The thigh of a walking robot's leg is a double fork made of two halves; this is the driven one. Sixty a year, for indoor use. Datum: the lift axis, with x along the thigh, y across and z up, in mm.
- Servo horns, 22 across, face it at y 20.5, on the lift axis and on the knee axis at x 100. Each has four M2 threads on a 16 circle, in line with x and z, and a centre screw with a 4.8 head.
- Either servo can stall at 1.5 N·m; walking takes 0.5.
- Between the forks, keep clear within 17 of the lift axis and 35 of the knee axis.
- The other half meets it at y = 0, overlapping ±3, with M2 screws along z at x 42 and 58. There the other half fills z 5.5 to 10.5, with 1.7 holes, and z −12.5 to −10.5, with 2.4 holes.

At stall the four horn screws pass 1.5 N·m at 8 mm radius, or 47 N each. They sit in close 2.2 mm holes in a 3 mm cheek, so the cheek can shift by only 0.1 mm before the screws drive it. A 6 mm hole leaves the horn's centre screw in reach.

The cheek is 25 mm high, with two 3 mm chords and a lattice of 3 mm struts. The chords' centres are 22 mm apart, so stall puts 68 N on 9 mm², about 7.6 MPa. PETG bears that easily along its layers, which is why the piece is printed lying on its cheek.

Half of the connecting web grows from the cheek, in two levels 7 mm deep, each with cross bars and slanted braces. It begins 38.5 mm from either axis, outside the zones to be kept clear. At the joint the upper level laps over the other half with 2 mm, and the lower level lies inside it with 5 mm, so this half rests on the other at both levels while it is screwed.

CAD program (build123d, mm):

```python
"""Femur horn half."""

import math
from build123d import *

FEMUR = 100
M2_CLEAR = 2.4
M2_CLOSE = 2.2
M2_PILOT = 1.7
PLASTIC_GRIP = 2
FIT = 0.3
HORN_D = 22
HORN_PCD = 16
FORK = 20.5  # half the room between a fork's cheeks
CHEEK = 3
BUSH_D = 8
FEMUR_H, CHORD, STRUT, LATTICE_PITCH, HORN_HOLE, CHEEK_EDGE = 25, 3, 3, 19, 6, 0.4
WEB_HALF, WEB_BAR, WEB_DEEP, WEB_SCREW, BRACE_ROOT, LAP = 11.5, 3, 7, 8, 3, 3
SIDES = (1, -1)
HORN_HOLES = [(HORN_PCD / 2, 0), (0, HORN_PCD / 2), (-HORN_PCD / 2, 0), (0, -HORN_PCD / 2)]


def block(x0, x1, y0, y1, z0, z1):
    """A box between two corners."""
    return Solid.make_box(x1 - x0, y1 - y0, z1 - z0, Plane((x0, y0, z0)))


def femur_cheek():
    """Two chords and round ends, with crossed struts between them."""
    reach = LATTICE_PITCH / 2 - STRUT / math.sqrt(2)
    with BuildSketch() as lattice:
        with Locations((FEMUR / 2, 0)):
            with GridLocations(LATTICE_PITCH, 0, 4, 1):
                RegularPolygon(reach, 4)
            with GridLocations(LATTICE_PITCH, LATTICE_PITCH, 5, 2):
                RegularPolygon(reach, 4)
            Rectangle(FEMUR, FEMUR_H - 2 * CHORD, mode=Mode.INTERSECT)
        with Locations((0, 0), (FEMUR, 0)):
            Circle(HORN_D / 2, mode=Mode.SUBTRACT)
    with BuildSketch() as cheek:
        with Locations((FEMUR / 2, 0)):
            SlotCenterToCenter(FEMUR, FEMUR_H)
        add(lattice.sketch, mode=Mode.SUBTRACT)
    return cheek.sketch


side = 1

outer, top = FORK + CHEEK, FEMUR_H / 2
node = WEB_HALF - 2 * (WEB_HALF - WEB_SCREW)
with BuildPart() as half:
    with BuildSketch(Plane.XZ.offset(-side * (FORK + CHEEK / 2))):
        add(femur_cheek())
        with Locations((0, 0), (FEMUR, 0)):
            Circle(HORN_HOLE / 2 if side > 0 else (BUSH_D + FIT) / 2, mode=Mode.SUBTRACT)
            with Locations(*HORN_HOLES):
                Circle(M2_CLOSE / 2, mode=Mode.SUBTRACT)
    extrude(amount=CHEEK / 2, both=True)
    mouths = half.edges().filter_by(GeomType.CIRCLE).filter_by(lambda e: HORN_HOLE / 2 - 0.1 < e.radius < BUSH_D)
    chamfer(mouths.group_by(Axis.Y)[-1 if side > 0 else 0], 0.3)
    chamfer(half.faces().sort_by(Axis.Y)[-1 if side > 0 else 0].outer_wire().edges(), CHEEK_EDGE)
    with BuildSketch(Plane.XY.offset(top - WEB_DEEP), Plane.XY.offset(-top)):
        for s in SIDES:
            root = BRACE_ROOT - WEB_BAR / 2
            points = [(WEB_HALF, -LAP), (WEB_HALF, outer), (WEB_HALF - WEB_BAR, outer), (WEB_HALF - WEB_BAR, LAP + 2), (node + WEB_BAR, LAP + 2), (root + WEB_BAR, FORK),
                      (root + WEB_BAR, outer), (root, outer), (root, FORK), (node, LAP + 2), (node, -LAP)]
            Polygon(*[(FEMUR / 2 + s * x, side * y) for x, y in points[::s * side]], align=None)
    extrude(amount=WEB_DEEP)
    for level in SIDES:
        inner, lap, edge = level * (top - WEB_DEEP), level * (top - PLASTIC_GRIP), level * top
        outside = level == side
        add(block(0, FEMUR, -LAP, LAP, *sorted((inner, lap) if outside else (lap, edge))), mode=Mode.SUBTRACT)
        with Locations(*[(FEMUR / 2 + s * WEB_SCREW, 0, (inner + edge) / 2) for s in SIDES]):
            Cylinder((M2_CLEAR if outside else M2_PILOT) / 2, WEB_DEEP, mode=Mode.SUBTRACT)

result = half.part
```
